Where a robot's shoulder lead is plugged in, the upright beside the arm is open. This piece closes it.

- Upright: flat outer face, round top of 17.5 radius about the shoulder axis, foot from x 0 to 38 at y -34 (x to the rear, y up, from that axis).
- Threads in the upright: M2, 4.2 deep, at (16, -2.5), (-2.5, -17), (6.5, -27) and (32, -24).
- Plug: on the axis, 10 across, its end 0.4 below the face. It must not be able to work out of its socket.
- A flat lead winds round the plug and leaves downward near x 19, below the face.
- The outside gets knocked in handling and transport, and hands brush over it.
- It is taken off whenever the lead is unplugged.
- 400 a year.

The plug has 0.4 mm to move before it meets this cover, so the inside must stay flat and stiff over the axis. I mill it from 6061, 4.5 thick, as it is the outermost piece at the shoulder and takes the knocks.

Its outline follows the upright, 1.5 inside the edge except at the foot, and the outer rim has a 1.5 chamfer, so hands and boxes slide off. The four M2 cap heads are sunk 2.7 and lie 0.7 below the surface. That leaves 1.8 under each head, and an M2x5 screw reaches 3.2 into the thread.

A slot 14 wide and 3.3 deep on the inside takes out weight and leaves a 1.2 skin. It stays more than 14 from the axis, well away from the plug's 5 mm radius. The outside is milled first, then the piece is turned over for the slot.

The model, in CadQuery:

```python
"""Cheek cover. The origin is on the shoulder axis, in the arm's middle plane; z points outward, and the upright's outer face is at z = 43."""

import math
import cadquery as cq

J2_X, J2_Z = -20, 118
CLEAR = {2: 2.4, 2.5: 2.9, 3: 3.4, 4: 4.5}
CAP_HEAD = {2: 3.8, 2.5: 4.5, 3: 5.5, 4: 7}
TABLE_TOP = 84
CHEEK_OUT = 43
CHEEK_R = 17.5
CHEEK_COVER_T = 4.5
CHEEK_COVER_SEAT = 1.8
CHEEK_SCREWS = (-9.4, 7.8)
CHEEK_COVER_SCREWS = [(16, -2.5), (-2.5, -17), (6.5, -27), (32, -24)]


def level(z):
    return cq.Workplane("XY", origin=(0, 0, z))


def groove(a, b, width, z0, z1):
    """A round-ended slot from a to b."""
    angle = math.degrees(math.atan2(b[1] - a[1], b[0] - a[0]))
    return (
        level(z0)
        .center((a[0] + b[0]) / 2, (a[1] + b[1]) / 2)
        .slot2D(math.dist(a, b) + width, width, angle)
        .extrude(z1 - z0)
    )


def tangent(point, r, way):
    """Where a line from the point touches the circle r about the origin."""
    a = math.atan2(point[1], point[0]) + way * math.acos(r / math.hypot(*point))
    return r * math.cos(a), r * math.sin(a)


def paddle(r, points, z):
    """A round end about the origin, joined by tangents to corners that run anticlockwise."""
    start, end = tangent(points[0], r, -1), tangent(points[-1], r, 1)
    return level(z).polyline([start, *points, end]).threePointArc((0, r), start).close()


CHEEK_FOOT = TABLE_TOP - J2_Z
CHEEK_DUCT_X = sum(CHEEK_SCREWS) / 2
CHEEK_DUCT = (CHEEK_DUCT_X - J2_X, CHEEK_FOOT + 11)

top = CHEEK_OUT + CHEEK_COVER_T
throat = (1.5, CHEEK_FOOT + 7)
result = (
    paddle(CHEEK_R - 1.5, [throat, (1.5, CHEEK_FOOT), (36.5, CHEEK_FOOT), (36.5, CHEEK_FOOT + 8.5)], CHEEK_OUT)
    .extrude(CHEEK_COVER_T)
    .edges(cq.selectors.NearestToPointSelector((*throat, CHEEK_OUT + CHEEK_COVER_T / 2)))
    .fillet(7.5)
    .faces(">Z")
    .edges()
    .chamfer(1.5)
    .cut(groove((14, -16.5), (CHEEK_DUCT[0] + 2, CHEEK_FOOT + 9), 14, CHEEK_OUT, top - 1.2))  # lightens it; it stays flat over the plug, which it keeps in
    .copyWorkplane(level(top))
    .pushPoints(CHEEK_COVER_SCREWS)
    .cboreHole(CLEAR[2], CAP_HEAD[2] + 0.5, CHEEK_COVER_T - CHEEK_COVER_SEAT)
)
```
